Job: carry 25 A from a cable screw down to a power chip. One shape serves both ends of the relay, 200,000 a year.

Heights are from the sink's face, y runs outward from the relay's middle, and widths are centred on the lead.

- Solder it on a ceramic whose top is at 3.135, 11 wide, y 0.3 to 16.3. Leave 1.5 mm of ceramic bare all round. The foot takes a chip 6.35 square at y 6.4, and a pin near y 13.
- An earthed plate at height 2.5 runs the full length. Gel fills to 7.3.
- A circuit board lies at 10 to 11.6 and ends at y 26.5.
- The cable end goes in a pocket 10.75 wide, y 27.2 to 38.6. There it rests on plastic at height 14.2, under an M4 screw at y 34. Ledges 9.2 mm apart come down to 15.2.

The cable may pull forward with 50 N, which must not reach the solder. The foot heats and cools every ten seconds.

Copper strip of 8 x 1 mm carries 25 A at 3.1 A/mm². It is stamped and bent in a progressive die with 0.8 mm radii, then nickel plated for soldering and for the screw contact.

The foot runs from y 1.8 to 14.8, which leaves the ceramic's 1.5 mm border bare at both ends and both sides. Then the strip jogs up 2.2 mm at 45°. This takes it 2.8 mm clear of the earthed plate, still under the gel, and gives a bend that can flex as the copper expands.

It passes under the board and rises at y 27.9, beyond the board's end and inside the pocket.

The pad widens to 10.4 mm, so 0.6 mm on each side lies under the ledges. A forward pull of 50 N lands there and not in the solder. Its top is at 15.2, level with the ledges' underside. The hole is 4.4 mm for the M4 screw, and the end stops 0.3 mm short of the wall.

The part in OpenSCAD (millimetres):

```openscad
// Load lead. Foot, a jog that takes up expansion, riser, and a wider pad whose edges lie under the housing's ledges.

$fn = 96;
eps = 0.01;

LOAD_Y = 34;
LOAD_SEAT = 14.2;
BAY_END = 38.6;
PLATE_T = 2.5;
CERAMIC_H = 16;
CERAMIC_T = 0.635;
CERAMIC_Y = 8.3;
CERAMIC_BORDER = 1.5;
LEAD_W = 8;
LEAD_T = 1;
LEAD_JOG = 2.2;
LEAD_RISER = 27.9;
PAD_W = 10.4;
PAD_R = 0.5;
COPPER_R = 0.8;
LEAD_FOOT = [CERAMIC_Y - CERAMIC_H / 2 + CERAMIC_BORDER, CERAMIC_Y + CERAMIC_H / 2 - CERAMIC_BORDER];
FOOT_Z = PLATE_T + CERAMIC_T + LEAD_T;
PAD_TOP = LOAD_SEAT + LEAD_T;
LOAD_NUT = [4, 7, 3.2];  // thread, across flats, height

function unit(v) = v / norm(v);
function left(v) = [-v[1], v[0]];

// One side of a bend at p, from way a to way b; side is 1 for the left, -1 for the right.
function bend(p, a, b, t, r, side) =
    let (
        turn = sign(a[0] * b[1] - a[1] * b[0]),
        angle = acos(a * b),
        mid = r + t / 2,
        centre = p + unit(b - a) * mid / cos(angle / 2),
        out = -turn * left(a),
        start = atan2(out[1], out[0]),
        radius = mid - side * turn * t / 2,
        steps = ceil(angle * $fn / 360)
    )
    [for (i = [0:steps])
        let (q = start + turn * angle * i / steps)
        centre + radius * [cos(q), sin(q)]];

function edge(points, t, r, side) =
    let (
        last = len(points) - 1,
        ways = [for (i = [0:last - 1]) unit(points[i + 1] - points[i])]
    )
    concat(
        [points[0] + side * t / 2 * left(ways[0])],
        [for (i = [1:last - 1]) each bend(points[i], ways[i - 1], ways[i], t, r, side)],
        [points[last] + side * t / 2 * left(ways[last - 1])]
    );

// The section of a strip t thick, bent with inside radius r along its middle line.
module bent(t, r, middle) {
    right_side = edge(middle, t, r, -1);
    left_side = edge(middle, t, r, 1);
    polygon(concat(right_side, [for (i = [len(left_side) - 1:-1:0]) left_side[i]]));
}

foot = FOOT_Z - LEAD_T / 2;
pad = LOAD_SEAT + LEAD_T / 2;
tip = BAY_END - 0.3;
pad_start = LEAD_RISER + 2 * LEAD_T;
path = [
    [LEAD_FOOT[0], foot],
    [LEAD_FOOT[1], foot],
    [LEAD_FOOT[1] + LEAD_JOG, foot + LEAD_JOG],
    [LEAD_RISER, foot + LEAD_JOG],
    [LEAD_RISER, pad],
    [tip + eps, pad]
];

// The lead seen from above: strip, wider pad and screw hole.
module plan() {
    difference() {
        union() {
            translate([-LEAD_W / 2, LEAD_FOOT[0] - eps])
                square([LEAD_W, pad_start + 1 - LEAD_FOOT[0] + eps]);
            translate([-PAD_W / 2, pad_start])
                offset(r = PAD_R) offset(delta = -PAD_R)
                    square([PAD_W, tip - pad_start]);
        }
        translate([0, LOAD_Y])
            circle(r = LOAD_NUT[0] / 2 + 0.2);
    }
}

intersection() {
    rotate([90, 0, 90])
        linear_extrude(PAD_W + 2, center = true)
            bent(LEAD_T, COPPER_R, path);
    linear_extrude(PAD_TOP + 1)
        plan();
}
```
